A small rope wheel that turns a 2 mm braided rope through 77° in one place and 108° in the other, in an open joint worn on the leg.
- Datum: the wheel's centre. The rope's middle line runs 9 mm from the axis, in the wheel's middle plane.
- It turns on a drawn-cup needle bearing, 8 × 12 × 8 mm, whose cup is held in the wheel.
- On each side lies a 15 mm thrust washer; there is 8.46 mm between the two washers.
- The slot's floor is 13 mm from the axis.
- Rope tension reaches 885 N, so the bearing sees up to 2 × 885 × sin 54° = 1,430 N.
- The wheel swings about 500° to and fro, and the rope may leave up to 0.5° out of plane.
- Sweat and dust reach it.
- Ten are needed a year.

Sweat rules out plain steel, and a braided rope wants a smooth, hard-wearing groove, so I turn the wheel from 303 stainless. Groove and bearing seat are cut in one chucking, because any runout between them would show as a ripple in the rope.

The groove's floor has a 1.2 mm radius for the 2 mm rope. Its flanks open 25° each and its lips are rounded by 0.4 mm, so a rope that leaves slightly askew does not rub on an edge. An outside diameter of 20.5 mm puts the rim 0.25 mm above the rope.

Under the groove 2 mm of steel is left round the needle cup, which is a press fit. The width of 8.2 mm leaves about 0.26 mm of side play between the washers.

CAD program (CadQuery, mm):

```python
"""Idler."""

import math

import cadquery as cq

TIGHT = 0.01
PRESS = 0.02
EASE = 0.3
ROPE_D = 2  # braided UHMWPE of the low-creep grade, pre-stretched, 5 kN
GROOVE_R, GROOVE_FLARE, LIP_R = 1.2, 25, 0.4  # radius of the groove's floor, flare of each flank in degrees, radius of the lips
IDLER_D, IDLER_PITCH_D, IDLER_W = 20.5, 18, 8.2
NEEDLES = (8, 12, 8)


def polar(radius, angle):
    return cq.Vector(radius * math.cos(math.radians(angle)), radius * math.sin(math.radians(angle)))


def turned(*corners):
    """Revolves an outline of (diameter, z) about the z axis."""
    return (
        cq.Workplane("XZ")
        .polyline([(d / 2, z) for d, z in corners])
        .close()
        .revolve(360, (0, 0), (0, 1))
    )


def rope_groove(wheel, pitch_r, rim_r):
    """A round-bottomed, flared groove with rounded lips about the z axis, at z = 0."""
    centre, flank = cq.Vector(pitch_r - ROPE_D / 2 + GROOVE_R, 0), polar(rim_r - pitch_r + GROOVE_R, GROOVE_FLARE)
    foot = centre + polar(GROOVE_R, 90 + GROOVE_FLARE)
    lip = foot + flank
    groove = (
        cq.Workplane("XZ")
        .polyline([(foot.x, foot.y), (lip.x, lip.y), (lip.x, -lip.y), (foot.x, -foot.y)])
        .threePointArc((centre.x - GROOVE_R, 0), (foot.x, foot.y))
        .close()
        .revolve(360, (0, 0), (0, 1))
    )
    return (
        wheel.cut(groove)
        .edges("%CIRCLE")
        .filter(lambda e: abs(e.radius() - rim_r) < 0.01 and abs(e.Center().z) < lip.y)
        .fillet(LIP_R)
    )


half, bore = IDLER_W / 2, NEEDLES[1] - PRESS - TIGHT
idler = turned((bore, -half), (IDLER_D - 2, -half), (IDLER_D, 1 - half), (IDLER_D, half - 1), (IDLER_D - 2, half), (bore + 2 * EASE, half), (bore, half - EASE))
result = rope_groove(idler, IDLER_PITCH_D / 2, IDLER_D / 2)
```
